A solenoid coil outside a closed steel tube pulls this part down, and with it a pin that shuts a small oil hole. Heights are from the top of the fixed pole below.

- Tube: 12 mm bore, closed at 21 mm.
- Pin: 4 mm, ground to m6, 50 mm long, on the tube's axis; its top is at 17.5 mm when the hole is shut.
- Gap to the pole with the hole shut: 0.4 mm, set at assembly although lengths vary.
- Lift: about 0.6 mm.
- Pull: 12 N. It must carry the coil's flux.
- Runs fully in oil, from -20 to 120 °C, and must move without pumping against trapped oil.
- Quantity: 1,500 a year.

The piece is a magnetic slug, so I choose soft free-cutting steel, 11SMnPb30, which carries flux and turns easily. The oil protects it from rust.

At 11.9 mm across it slides in the 12 mm tube with 0.05 mm a side, which keeps the flux's sideways jump short. From a gap of 0.4 mm, a length of 20 mm leaves the 0.6 mm of lift under the tube's end.

So small a side gap would trap oil above the slug. Two 2.2 mm holes run through it lengthwise, 4 mm off the axis, and let the oil change ends.

The centre hole goes right through, so at assembly the slug is pushed down along the pin onto a 0.4 mm gauge, and errors in pin and pole drop out.

For that the hole is reamed to 4.03 mm. An m6 pin measures 4.004 to 4.012 mm, so the slug slides down it by hand, with 0.018 to 0.026 mm to spare. In a press fit, at 3.98 mm, the pin would be 0.024 to 0.032 mm too big, enough to make the steel round the hole yield. Over 17 mm of grip the push would be about 5 kN or more, and it would go through the pin into the edge of the oil hole, which must stay true to seal. So I fix the pin with a retaining compound that stands oil at 120 °C; the gauge stays in until it has set. At even 5 MPa, 17 mm of bond holds 1 kN against the coil's 12 N.

The part in CadQuery (millimetres):

```python
"""Armature. Its underside is at z = 0, which is 0.4 mm above the pole's top when the oil hole is shut."""

import cadquery as cq

EDGE = 0.5
PIN_ROOM = 0.03  # the hole is reamed, and the m6 pin is bonded in it
ARMATURE_D = 11.9
ARMATURE_L = 20
ARMATURE_PIN_D = 4
ARMATURE_VENT_D = 2.2
ARMATURE_VENTS = [(4, 0), (-4, 0)]

armature = (
    cq.Workplane("XY")
    .circle(ARMATURE_D / 2)
    .extrude(ARMATURE_L)
    .faces("<Z")
    .edges()
    .chamfer(0.3)
    .faces(">Z")
    .edges()
    .chamfer(EDGE)
    .faces(">Z")
    .workplane(origin=(0, 0, ARMATURE_L))
    .hole(ARMATURE_PIN_D + PIN_ROOM)
    .pushPoints(ARMATURE_VENTS)
    .hole(ARMATURE_VENT_D)
)

result = armature
```
